The eye of a balancer rod hangs on a pin between two cast ears of a robot arm. One of these pieces on either side keeps the eye's bearing in the middle.
- Pin: 35 mm.
- Ears: 46 mm apart, with faces left as cast, so the gap varies from arm to arm.
- Bearing: 28 mm wide. Only its inner ring may be touched; that ring's side face is about 47 mm across, and everything outside it turns.
- The load is only the sideways push of a rod that is nearly in line.
- It must slip in by hand before the pin goes through.
- 3,000 a year, two to each arm.

Each side has (46 − 28) / 2 = 9 mm to fill. In a gap of exactly 46 mm, two rings of 8.9 mm leave 0.2 mm of play and go in without force. Because the ears are raw castings, the length is faced to suit the gap at assembly; a plain turned ring makes that easy. But facing only shortens it, and in a gap of 47 mm two rings of 8.9 mm would leave 1.2 mm of play. So I make the ring 10 mm long, which serves gaps up to 48.2 mm. Both rings are then faced to (gap − 28) / 2 − 0.1 mm, and the cut end gets its lead-ins again, and a smear of grease in place of its blackening.

The bore is 35.2 mm, loose on the pin, since the ring guides nothing radially. The outside is 44 mm. That stays within the inner ring's 47 mm face and cannot rub on the seal or the outer ring, yet leaves a 4.4 mm wall, of which 3.4 mm presses between the lead-ins.

It is cut from C45 tube, so little metal goes to chips. Both ends have 0.5 mm lead-ins inside and out. Blackening is enough against rust and adds no thickness that matters to the fit.

The model, in FreeCAD:

```python
"""Eye spacer."""

import FreeCAD as App
import Part
from FreeCAD import Vector

EYE_BEARING = (35, 72, 28)


def tube(bore, outside, z0, z1, edge=0.5):
    """A turned ring with a lead-in at each end."""
    base = Vector(0, 0, z0)
    ring = Part.makeCylinder(outside / 2, z1 - z0, base).cut(Part.makeCylinder(bore / 2, z1 - z0, base))
    return ring.makeChamfer(edge, [e for e in ring.Edges if isinstance(e.Curve, Part.Circle)])


BLANK_LENGTH = 10  # serves cast gaps between the ears up to 48.2
EYE_SPACER = tube(EYE_BEARING[0] + 0.2, 44, 0, BLANK_LENGTH)  # faced at assembly to (gap - 28) / 2 - 0.1

result = EYE_SPACER
Part.show(result)
```
